The sensor cradle of a rail trolley tilts 5° each way on two fixed pins, and one such bearing sits in the aluminium plate at each end. The plate is 12 mm thick with a reamed 14 mm hole. The pin is nickel-plated steel, 9.95 mm in diameter, and reaches to 0.2 mm from the plate's inner face. Beyond the plate's outer face, starting 1.7 mm from it, the pin has a hexagonal collar 14 mm across flats, and the cradle must not rub on that with bare aluminium. Each bearing carries up to 400 N across the pin, while the cradle moves slowly and seldom. Water is sprayed on the rail 40 mm below. Build 48 a year.

Slow, rare movement under a modest load, in spray, calls for a plain bearing. Phosphor bronze runs well on the plated pin and doesn't rust. At 48 a year it is turned from bar, with seat and bore in one chucking so that they are concentric.

The body fills the plate's 12 mm. On a 10 mm bore, 400 N gives 400/(10 x 12) = 3.3 MPa, which is low for bronze.

The outside is 14.03 mm, a 0.03 mm press fit, with a 0.8 mm lead to start it in the hole. The bore has 0.05 mm of play on the pin before pressing, which closes it a little.

A flange 1.5 mm thick keeps plate and collar apart and leaves 0.2 mm of end play. At 18 mm it is wider than the hexagon's corners, 16.2 mm.

The model, in build123d:

```python
"""Pivot bush."""

from build123d import *

PLATE_T = 12
PIVOT_D = 10
PIVOT_BUSH_D = 14
PIVOT_FLANGE_T = 1.5


def outline(points, plane=Plane.XY):
    """A sketch through corners (x, y), or (x, y, radius) where they are rounded."""
    area = sum(a[0] * b[1] - a[1] * b[0] for a, b in zip(points, points[1:] + points[:1]))
    with BuildSketch(plane) as sketch:
        Polygon(*[p[:2] for p in points[::1 if area > 0 else -1]], align=None)
        for x, y, radius in (p for p in points if len(p) > 2):
            fillet(sketch.vertices().sort_by_distance((x, y, 0))[0], radius)
    return sketch.sketch


def turned(profile):
    """A body of revolution about z from corners (radius, z)."""
    return revolve(outline(profile, Plane.XZ), Axis.Z)


bore = PIVOT_D
outside = PIVOT_BUSH_D
length = PLATE_T

r, flange = outside / 2 + 0.015, outside / 2 + 2
with BuildPart() as part:
    turned([(bore / 2, -length + 0.3), (bore / 2 + 0.3, -length), (r - 0.5, -length), (r, -length + 0.8), (r, 0), (flange, 0),
            (flange, PIVOT_FLANGE_T), (bore / 2 + 0.4, PIVOT_FLANGE_T), (bore / 2, PIVOT_FLANGE_T - 0.4)])

result = part.part
```
